Design the stud that holds a mannequin's torso down on its waist plate. Four are used, 800 a year. The torso is lowered over them, turned a few degrees, and must then sit without rattle.

Take the top of the waist plate as zero. The plate is 6 mm thick with a 5.2 mm hole for each stud. The torso's floor is moulded nylon lying on the plate, anywhere from 2.2 to 3.8 mm thick, nominally 3. Its keyhole has a 19.5 mm entry and a 9 mm slot, and can shift 0.9 mm sideways in damp air.

Under the plate a coil spring, 8 mm outside and 5.6 mm inside, pulls the stud down through a 1 mm M5 washer. It is 13.5 mm long at the nominal floor and gives 41 to 59 N over the floor's range. With the torso off, the stud must stay ready for the next one.

The floor varies by 1.6 mm, so the stud has to climb onto it by itself. It is a plain turned part in free-cutting steel, zinc plated.

- **Head:** 17 mm across, 1.25 mm clear all round in the entry, which covers the 0.9 mm shift. A ramp 2 mm high runs in under its edge to a flat 12 mm face, wider than the 9 mm slot.
- **Collar:** 6.5 mm across and 2 mm long. With the torso off it rests on the plate and holds the head's face at 2 mm. The ramp then begins at 4 mm, so the stud takes floors from 2 to 4 mm, 0.2 mm beyond their range at each end. That covers a turning error of 0.1 mm on the collar and 0.1 mm on the ramp. A 2.2 mm collar with a 1.6 mm ramp would match the range exactly and leave no margin: a collar turned 0.1 mm too long would let a 2.2 mm floor rattle, and a ramp 0.1 mm too low could stop a 3.8 mm one.
- **Stem:** 5 mm, sliding in the 5.2 mm hole and passing through the spring.
- **Lower end:** a 3.2 mm groove for an E-clip carries the washer. At 59 N the groove sees 59 / 8 = 7 MPa. The tip has a 0.5 mm chamfer for threading on the spring.

CAD program (CadQuery, mm):

```python
"""Lock stud. The top of the waist plate lies at z = 0."""

import cadquery as cq

BREAK = 0.5  # lead-in chamfer on the stem's tip
WAIST_T = 6
LOCK_STEM = 5
LOCK_COLLAR = (6.5, 2)  # with the ramp, it leaves 0.2 beyond the floor's range at each end
LOCK_CLIP = (3.2, 7, 0.6)
LOCK_HEAD, LOCK_FACE, LOCK_RAMP, LOCK_HEAD_T = 17, 12, 2, 3  # its head rides up on a floor of 2.2 to 3.8
LOCK_SPRING = {"wire": 1.2, "outer": 8, "active_coils": 6, "free_length": 18, "fitted_length": 13.5}  # and presses it down with 41 to 59 N
LOCK_WASHER, CLIP_PLAY, CLIP_END = (10, 5.3, 1), 0.05, 2
LOCK_SEAT = -WAIST_T - LOCK_SPRING["fitted_length"] - LOCK_WASHER[2]  # of the E-clip, from the top of the waist plate
LOCK_END = LOCK_SEAT - LOCK_CLIP[2] - CLIP_END
WALL = 3


def clip_groove(clip, d, z):
    """The groove for an E-clip in a shaft of diameter d, up from z."""
    return cq.Workplane("XY", origin=(0, 0, z)).circle(d / 2).circle(clip[0] / 2).extrude(clip[2] + CLIP_PLAY)


head = (
    cq.Workplane("XZ")
    .polyline([
        (0, WALL),
        (LOCK_FACE / 2, WALL),
        (LOCK_HEAD / 2, WALL + LOCK_RAMP),
        (LOCK_HEAD / 2, WALL + LOCK_HEAD_T),
        (0, WALL + LOCK_HEAD_T),
    ])
    .close()
    .revolve(360, (0, 0), (0, 1))
)
collar = cq.Workplane("XY", origin=(0, 0, WALL)).circle(LOCK_COLLAR[0] / 2).extrude(-LOCK_COLLAR[1])
stem = (
    cq.Workplane("XY", origin=(0, 0, LOCK_END))
    .circle(LOCK_STEM / 2)
    .extrude(WALL - LOCK_END)
    .faces("<Z")
    .chamfer(BREAK)
)
stud = head.union(collar).union(stem).cut(clip_groove(LOCK_CLIP, LOCK_STEM, LOCK_SEAT - LOCK_CLIP[2]))

result = stud
```
